Staff tilt a burner case by turning a hand knob with an M8 stud. The stud goes through the case's sheet wall and pushes or pulls on a fixed lug behind it. Design the part inside the wall that the stud screws through.

The datum is the stud's axis, at the wall's inner face. The wall is stainless sheet, 1.9 mm thick, with a 12.5 mm hole for the stud. It has four holes for M4 × 8 screws, 25 mm to each side and 33 mm above and below the axis, with their heads outside. The wall is flat for at least 50 mm to each side.

The stud moves 9 mm in use and carries up to 100 N either way. Nobody can hold a nut inside once the case is closed. It is hot and greasy there. Quantity: 200 a year.

The wall is too thin for a working thread and would flex under a push at one point. A plate behind it solves both. It is 9.53 mm stainless 304, laser cut to 62 × 78 mm with rounded corners, then drilled and tapped.

The M8 thread in the middle has 7.6 turns. That carries 100 N easily, and the length also keeps the stud square to the wall as it moves.

Four M4 threads match the wall's holes, so the plate is fixed from outside and needs no nuts. The screws reach 6.1 mm into it. They spread the stud's pull over an area of 50 × 66 mm. The plate extends 6 mm beyond their centres on every side.

The model, in CadQuery:

```python
"""Jack plate. In its own frame the origin is on the stud's axis at the wall's outer face, 1.9 outside the brief's datum; z points out of the case and y up."""

import cadquery as cq

SHEET = 1.9
BOARD = 9.53

plate = (
    cq.Workplane("XY", origin=(0, 0, -SHEET - BOARD))
    .box(62, 78, BOARD, centered=(True, True, False))
    .edges("|Z")
    .fillet(4)
    .faces(">Z")
    .workplane(origin=(0, 0, 0))
    .hole(8)  # M8
    .faces(">Z")
    .workplane(origin=(0, 0, 0))
    .rarray(50, 66, 2, 2)
    .hole(4)
)

result = plate
```
